A range sensor looks out through the slanted cheek of a cleaning robot, and this part frames it, holds it and hides the cut edge of the cheek. The cheek is 3 mm plastic, flat over a width of 85 mm and down to 53 mm below the middle of the face. It has an opening 49 mm wide outside, 47 mm wide inside and 58 mm high, centred 3 mm below the middle, and two 7.5 mm holes on the centreline, 38 mm above and 40 mm below. The sensor is a block of 24 × 36 × 10 mm with two 7 mm eyes, 12 mm apart up and down, and needs a wide view. It can be fixed only from inside. Customers will bump it; 1,000 a year.

A funnel, a frame and two screw bosses in one piece suit injection moulding, and at 1,000 a year a mould this small pays. ABS stands knocks. The frame is 70 × 95 mm and covers opening and holes; it stands 7 mm proud with a 2 mm wall and rounded edges, so things glance off.

The pocket narrows from 46 × 60 mm to 24 × 36 mm over 18 mm. Its sides open at more than 30°, which keeps the sensor's view free and lets the mould part. The sensor is glued behind the floor and looks through a 10 × 24 mm slot, which clears both eyes. The 6 mm bosses pass through the cheek's holes and take 2.9 mm tapping screws. They end 0.4 mm short of its inner face, so 12 mm washers clamp the cheek and not the bosses. Bosses have draft and 0.6 mm root radii. The lower one sets the rounding of the frame's edge, 3.5 mm outside and 1.5 mm inside: its root reaches 43.7 mm below the middle, and the flat inside the frame ends at 43.8 mm. With a 4.5 mm edge the flat would end at 42.9 mm, 0.2 mm short of the boss's foot, and the root would stay sharp, where a knock can start a crack.

The part in build123d (millimetres):

```python
"""Bezel."""

import math
from build123d import *

UP = (0, 0, 1)
DOWN = (0, 0, -1)
AFT = (1, 0, 0)
SHEET = 2
WALL = 3
DRAFT = 1
ROOT_R = 0.6
BEZEL = (70, 95)
BEZEL_R = 11
BEZEL_H = 7
BEZEL_MOUTH, BEZEL_FLOOR, BEZEL_DEEP, BEZEL_DROP = (46, 60), (24, 36), 18, 3
BEZEL_BOSSES = [(0, 38), (0, -40)]
BEZEL_DRAW = 0.4  # its bosses end so far short of the wall's inside, so that the washers clamp


def tan(degrees):
    return math.tan(math.radians(degrees))


def at(point, way=UP):
    """A place whose z axis points the given way."""
    return Plane(point, x_dir=(0, 1, 0) if abs(way[0]) > 0.99 else Vector(AFT) - Vector(way) * way[0], z_dir=way).location


def level(z):
    return Plane.XY.offset(z)


def panel(size, radius, centre=(0, 0)):
    with BuildSketch() as sketch:
        with Locations(centre):
            RectangleRounded(*size[:2], radius) if radius else Rectangle(*size[:2])
    return sketch.sketch


def cut(sketch, amount, both=True):
    extrude(sketch, amount, both=both, mode=Mode.SUBTRACT)


def rod(d, z0, z1, spots=((0, 0),), mode=Mode.ADD):
    with Locations(*[(x, y, (z0 + z1) / 2) for x, y in spots]):
        Cylinder(d / 2, abs(z1 - z0), mode=mode)


def pin(d, z0, z1, spots, mode=Mode.ADD):
    """A boss or cored hole with draft, d across at z1 and wider toward z0."""
    for x, y in spots:
        with Locations(at((x, y, z0), UP if z1 > z0 else DOWN)):
            Cone(d / 2 + abs(z1 - z0) * tan(DRAFT * 0.6), d / 2, abs(z1 - z0), align=(Align.CENTER, Align.CENTER, Align.MIN), mode=mode)


def dish(size, radius, high, wall, edge):
    """Adds a shallow moulded cover that is open at z = 0, with a rounded edge."""
    with BuildPart() as cover:
        extrude(panel(size, radius), high, taper=3 * DRAFT)
        fillet(cover.edges().group_by(Axis.Z)[-1], edge)
    with BuildPart() as room:
        extrude(panel([s - 2 * wall for s in size[:2]], radius - wall), high - wall, taper=3 * DRAFT)
        fillet(room.edges().group_by(Axis.Z)[-1], edge - wall)
    add(cover.part)
    add(room.part, mode=Mode.SUBTRACT)


def roots(part, z, longer=0, shorter=math.inf):
    """The edges where bosses and ribs of such a girth stand on the inner face at z."""
    floors = [f for f in part.faces().filter_by(Plane.XY) if abs(f.center().Z - z) < 0.01]
    return [e for f in floors for wire in f.inner_wires() if longer < wire.length < shorter for e in wire.edges()]


def bezel_pocket():
    with BuildPart() as pocket:
        loft([level(z) * panel(size, r, (0, -BEZEL_DROP)) for z, size, r in ((BEZEL_H, BEZEL_MOUTH, 4), (BEZEL_H - BEZEL_DEEP, BEZEL_FLOOR, 2.5))])
        fillet(pocket.edges().group_by(Axis.Z)[0], 2 * ROOT_R)
    return pocket.part


floor, middle = BEZEL_H - BEZEL_DEEP, (0, -BEZEL_DROP)
with BuildPart() as bezel:
    dish(BEZEL, BEZEL_R, BEZEL_H, SHEET, 3.5)  # a rounder edge would leave no flat for the lower boss's root
    loft([level(BEZEL_H - 1) * panel([s + 3.5 for s in BEZEL_MOUTH], 6, middle), level(floor - SHEET) * panel([s + 2.5 for s in BEZEL_FLOOR], 4, middle)])
    add(bezel_pocket(), mode=Mode.SUBTRACT)
    cut(level(floor) * panel((10, 24), 3, middle), SHEET)
    pin(6, BEZEL_H - SHEET, BEZEL_DRAW - WALL, BEZEL_BOSSES)
    fillet(roots(bezel, BEZEL_H - SHEET), ROOT_R)
    rod(2.4, -WALL, BEZEL_H - SHEET, BEZEL_BOSSES, Mode.SUBTRACT)

result = bezel.part
```
